- Keeps a flat wall away from one propeller of a 34 g toy quadcopter, which drifts into walls indoors.
- Datum: rotor axis, x pointing away from the craft's arm, z from the ground, mm. Walls can come from 26° on one side of x to 64° on the other; one shape must serve both hands.
- Propeller: 40 across; its blades come down to z 24.2.
- It fits the top of a round pod, 8.2 across, ending at z 23.5. A groove at z 21.9 to 22.8 has a floor of 3.6 radius, crossed at +x by a key 1.2 wide. Toward the arm the floor's sides run straight back to x −1.8 and then narrow at 40° to x, forming two catches.
- Behind them a flat abutment, 6.8 wide, stands at x −3.45.
- A child pushes it on from +x and pulls it off, without tools, before every folding.
- 800,000 a year.

Polypropylene suits a piece that is sprung on and off daily and takes the bumps. It is one moulding, and its parting runs through the tongue, so it has no slides.

The band lies at 25.9 mm radius, 5.4 mm outside the blades. It spans 67° each way, just past the 64° asked, and ends in 3.3 mm balls.

Two spokes 0.9 mm thick carry it. They pass under the blades with their tops at z 23.5, 0.7 mm clear, and bend up to the band only beyond the tips. That gap is the weak point: about 1.3 N upward on the band closes it.

The ring is open toward the arm, with an 8.3 mm bore. A tongue inside it lies in the pod's groove, so the ring cannot tip, and a gap in the tongue takes the key. The tongue is 0.15 mm tighter than the groove, so its barbed ends draw the ring home on the catches.

The part in CadQuery (millimetres):

```python
"""Guard."""

from math import cos, radians, sin, sqrt, tan
import cadquery as cq

PLAY = 0.15  # more than the 0.1 that mouldings vary by
EDGE_R = 0.3
POD_TOP = 23.5
NECK_R, NECK_Z, NECK_H = 3.6, 22.35, 0.9  # groove for the guard's tongue
CATCH_X, CATCH_ANGLE, KEY_W = -1.8, 50, 1.2  # the groove's two catches, their angle taken from the abutment's face (40° to x), and the key across its middle
ABUTMENT_X = -3.45
CLIP_BORE, CLIP_R, CLIP_BOTTOM = 8.3, 5.2, 21.3
CLIP_THROAT, BARB_THROAT = 6.6, 5.6  # between the ring's ends, and between the barbs on its tongue
CLIP_GRIP = 0.15  # the free tongue is this much tighter than its groove all round: the ring is sprung open, and its barbs draw it home
BAND_R, BAND_T, BAND_BOTTOM, BAND_TOP, BAND_ARC = 25.9, 0.9, 27.3, 30, 67
BALL_D = 3.3
SPOKE_ANGLE, SPOKE_OFFSET, SPOKE_T = 23.5, 3.1, 0.9
KNEE_INNER, KNEE_OUTER, KNEE_R = 22, 23.2, 1.2  # along the spoke


def polar(radius, angle):
    return radius * cos(radians(angle)), radius * sin(radians(angle))


def upright_plane(angle, origin=(0, 0)):
    """Upright through the origin: x runs outward at the angle, y runs up."""
    return cq.Plane(origin=(*origin, 0), xDir=(*polar(1, angle), 0), normal=(*polar(1, angle - 90), 0))


def neck(inset=0):
    """The core of the pod's groove: round in front, then two flats that end in the catches for the guard's barbs."""
    radius, corner = NECK_R - inset, CATCH_X + inset * tan(radians((90 - CATCH_ANGLE) / 2))
    foot = radius - (corner - ABUTMENT_X) / tan(radians(CATCH_ANGLE))
    plane = cq.Workplane("XY", origin=(0, 0, NECK_Z))
    flats = (
        plane.polyline([(0, radius), (corner, radius), (ABUTMENT_X, foot), (ABUTMENT_X, -foot), (corner, -radius), (0, -radius)])
        .close()
        .extrude(NECK_H / 2, both=True)
    )
    return plane.circle(radius).extrude(NECK_H / 2, both=True).union(flats)


def spoke_side():
    start, end = sqrt((CLIP_R - 0.6) ** 2 - SPOKE_OFFSET ** 2), sqrt(BAND_R ** 2 - SPOKE_OFFSET ** 2)
    points = [(start, CLIP_BOTTOM), (KNEE_OUTER, CLIP_BOTTOM), (end + 0.3, BAND_BOTTOM - 0.6), (end + 0.3, BAND_BOTTOM + 0.9), (end - 0.6, BAND_BOTTOM + 0.9),
              (KNEE_INNER, POD_TOP), (start, POD_TOP)]
    knee = cq.selectors.BoxSelector((KNEE_INNER - 0.1, CLIP_BOTTOM - 1, -1), (KNEE_OUTER + 0.1, POD_TOP + 1, 1))
    return cq.Sketch().polygon(points + points[:1]).vertices(knee).fillet(KNEE_R)


def make_guard():
    middle = (BAND_BOTTOM + BAND_TOP) / 2
    height = POD_TOP - CLIP_BOTTOM
    base = cq.Workplane("XY", origin=(0, 0, CLIP_BOTTOM))
    guard = base.circle(CLIP_R).extrude(height).edges("%CIRCLE").fillet(EDGE_R)
    for side in (1, -1):
        plane = upright_plane(side * SPOKE_ANGLE, polar(SPOKE_OFFSET, side * (SPOKE_ANGLE + 90)))
        guard = guard.union(cq.Workplane(plane).placeSketch(spoke_side()).extrude(SPOKE_T / 2, both=True))
    throat = cq.Workplane("XY", origin=(-CLIP_R, 0, CLIP_BOTTOM)).box(CLIP_R, CLIP_THROAT, height, centered=(False, True, False))
    guard = guard.cut(base.circle(CLIP_BORE / 2).extrude(height).union(throat))

    # The tongue lies in the pod's groove, so that the ring cannot tip; its ends are the barbs, and its gap takes the key
    tongue = (
        cq.Workplane("XY", origin=(0, 0, NECK_Z))
        .circle(CLIP_R - EDGE_R)
        .extrude((NECK_H - PLAY) / 2, both=True)
        .cut(neck(CLIP_GRIP))
        .cut(cq.Workplane("XY", origin=(-CLIP_R / 2, 0, NECK_Z)).box(CLIP_R, BARB_THROAT, NECK_H))
        .cut(cq.Workplane("XY", origin=(CLIP_R / 2, 0, NECK_Z)).box(CLIP_R, KEY_W + PLAY, NECK_H))
    )
    abutment = cq.Workplane("XY", origin=(-CLIP_R, 0, CLIP_BOTTOM)).box(
        ABUTMENT_X + PLAY / 2 + CLIP_R, 2 * CLIP_R, height, centered=(False, True, False)
    )
    guard = guard.union(tongue).cut(abutment)

    section = (
        cq.Sketch()
        .push([(BAND_R, middle)])
        .rect(BAND_T, BAND_TOP - BAND_BOTTOM)
        .reset()
        .vertices()
        .fillet(0.25)
    )
    band = cq.Workplane(upright_plane(-BAND_ARC)).placeSketch(section).revolve(2 * BAND_ARC, (0, 0, 0), (0, 1, 0))
    balls = cq.Workplane("XY").pushPoints([(*polar(BAND_R, side * BAND_ARC), middle) for side in (1, -1)]).sphere(BALL_D / 2)
    return guard.union(band).union(balls)


result = make_guard()
```
